When power fails, a 4 mm pin drops 2.5 mm, parallel to the motor shaft and 22.5 mm from its axis, and must catch a wheel on that shaft, even at 3000 rpm. The wheel sits on a 20 mm shaft between two friction linings, 26 mm outside, which let it slip at 0.28 N m; a wall surrounds it at 25 mm from the axis, the gear behind it is 100 : 1, and the joint may give by up to 0.7° before it holds. Three per arm makes 600 a year.

The linings spare the gear, but the wheel itself stops dead, so its own inertia makes the blow. I keep it light: a Ø26 ring with six slender points, 1.5 mm thick. Six points are 60° apart, which is 0.6° at the joint. More points would hold sooner but leave the pin less room to drop in at speed.

Each point tapers from 4 mm at the root to 1.6 at the tip, so it bends along its length and softens the blow. The roots have 2 mm radii, where the bending is greatest. The tips reach 23.8 mm, 1.3 past the pin's middle, so the pin can't ride over them, and 1.2 mm short of the wall. With 1.5 mm of thickness the pin's stroke leaves 0.5 mm clear on both sides.

The points must spring back, hence hard spring-steel strip, cut by laser and blackened. The bore is 20.2, free to turn on the shaft.

CAD program (CadQuery, mm):

```python
"""Small brake star."""

import cadquery as cq

SHEET_T = 1.5  # clamp ring and brake star
STAR_POINTS, STAR_TIP, STAR_REACH, STAR_ROUND = 6, 1.6, 1.3, 2  # the points reach so far past the pin's middle
GAP = 0.5  # between pieces that pass each other
LASER_PLAY = 0.2  # of a laser-cut piece on the motor shaft

star_bore, star_ring, star_root, brake_r = 20, 26, 4, 22.5

root, tip = star_ring / 2 - GAP, brake_r + STAR_REACH
point = (
    cq.Workplane("XY")
    .polyline([(root, -star_root / 2), (tip, -STAR_TIP / 2), (tip, STAR_TIP / 2), (root, star_root / 2)])
    .close()
    .extrude(SHEET_T)
)

star = cq.Workplane("XY").circle(star_ring / 2).extrude(SHEET_T)
for k in range(STAR_POINTS):
    star = star.union(point.rotate((0, 0, 0), (0, 0, 1), k * 360 / STAR_POINTS))

star = star.edges("|Z").filter(lambda e: e.Center().Length < brake_r).fillet(STAR_ROUND)

result = star.cut(cq.Workplane("XY").circle((star_bore + LASER_PLAY) / 2).extrude(SHEET_T))
```
